The suction fan of a floor robot needs a lid for its volute that also carries the motor. Datum: fan axis, volute's top edge at z 0.

- Volute: inside radius 37.5 about (2, 5), walls 1.8 thick. Its spout leaves toward -x, inside from y 21.5 to 42.5, as far as x -51.
- Lugs for 2.2 mm screws, 5.2 mm across, at (-1.6, 45.7), (-31.5, -18.5) and (33.3, -21.3).
- Impeller: 60 mm across, its back at z -0.8.
- Motor: 32 mm across, 70 g, standing on the cover with its face at z 4.4. It has a nose 8 mm across and 1.5 long, and two M2.5 holes at y ±8. The screws' heads are 5 mm across and 2.1 high.
- The shell is at z 25 over the motor, which is 18 mm long. Beside the motor its ribs come down to z 14, and a tongue to z 2.4 at x -50.

It runs at 15,000 rpm, with up to 1.3 kPa inside and fine dust in the air. Quantity: 200,000 a year.

The motor's screws go in from the impeller's side, and that sets the shape. On a flat plate with its underside at z 0, heads 2.1 mm high would hit the impeller, 0.8 mm below. So the middle is raised into a shallow dish with a 2 mm floor. The heads sit at z 2.4 and end at 0.3, which leaves 1.1 mm to the impeller. The dish's top is the motor's seat at z 4.4, and its sloping wall stiffens the plate.

Injection moulded ABS is stiff enough: the pressure lifts the cover with only about 6.5 N.

The plate is 2 mm thick and follows the outside of volute and spout, with three lugs for the screws. A spigot, 1 mm deep, fits inside the round wall with 0.15 mm of play. It centres the motor over the volute and lengthens the leak path. It stops short of the spout, by 6.5 mm at the outer wall and by about 24 mm at the inner corner. An 8.1 mm hole centres the motor's nose.

The part in CadQuery (millimetres):

```python
"""Fan cover, about the fan's axis. The volute's top edge, z 0 in the brief, is at z 46 here."""

import math
import cadquery as cq

CENTRE = [(0, 0)]


def polar(r, angle, about=(0, 0)):
    return about[0] + r * math.cos(math.radians(angle)), about[1] + r * math.sin(math.radians(angle))


SMALL_BOSS = 4.8
SMALL_CLEAR = 2.4
SCROLL_TOP = 46
FAN_SEAT = 50.4
SCROLL_CENTRE, SCROLL_R, SPOUT_X, SPOUT_W, SCROLL_WALL = (2, 5), 37.5, -51, 21, 1.8
SCROLL_SCREWS = [polar(SCROLL_R + 3.4, a, SCROLL_CENTRE) for a in (95, 215, 320)]
FAN_MOTOR = (32, 18)
FAN_MOTOR_HOLES = [(0, 8), (0, -8)]


def level(z):
    return cq.Workplane("XY", origin=(0, 0, z))


def scroll(z, height, grow=0):
    """The volute: a circle set off from the impeller, and the spout that leaves it toward -x."""
    (x, y), r = SCROLL_CENTRE, SCROLL_R + grow
    low = y + SCROLL_R - SPOUT_W - grow
    return (
        level(z)
        .moveTo(x, y + r)
        .lineTo(SPOUT_X, y + r)
        .lineTo(SPOUT_X, low)
        .lineTo(x - math.sqrt(r**2 - (low - y) ** 2), low)
        .threePointArc((x + r, y), (x, y + r))
        .close()
        .extrude(height)
    )


def sector(z, height, r0, r1, a0, a1, about=(0, 0)):
    middle = (a0 + a1) / 2
    return (
        level(z)
        .moveTo(*polar(r1, a0, about))
        .threePointArc(polar(r1, middle, about), polar(r1, a1, about))
        .lineTo(*polar(r0, a1, about))
        .threePointArc(polar(r0, middle, about), polar(r0, a0, about))
        .close()
        .extrude(height)
    )


def pins(spots, d, z0, z1, angle=0):
    return level(z0).pushPoints(spots).circle(d / 2).extrude(z1 - z0, taper=angle)


result = (
    scroll(SCROLL_TOP, 2, SCROLL_WALL)
    .union(pins(SCROLL_SCREWS, SMALL_BOSS + 0.4, SCROLL_TOP, SCROLL_TOP + 2))
    .union(sector(SCROLL_TOP, -1, SCROLL_R - 1.3, SCROLL_R - 0.15, 190, 440, SCROLL_CENTRE))  # spigot
    .union(pins(CENTRE, FAN_MOTOR[0] + 2, SCROLL_TOP + 2, FAN_SEAT, 10))
    .cut(pins(CENTRE, FAN_MOTOR[0] - 3, SCROLL_TOP, FAN_SEAT - 2, 10))
    .cut(pins(CENTRE, 8.1, SCROLL_TOP, FAN_SEAT))
    .cut(pins(FAN_MOTOR_HOLES, 2.7, SCROLL_TOP, FAN_SEAT))
    .cut(pins(SCROLL_SCREWS, SMALL_CLEAR, SCROLL_TOP, FAN_SEAT))
)
```
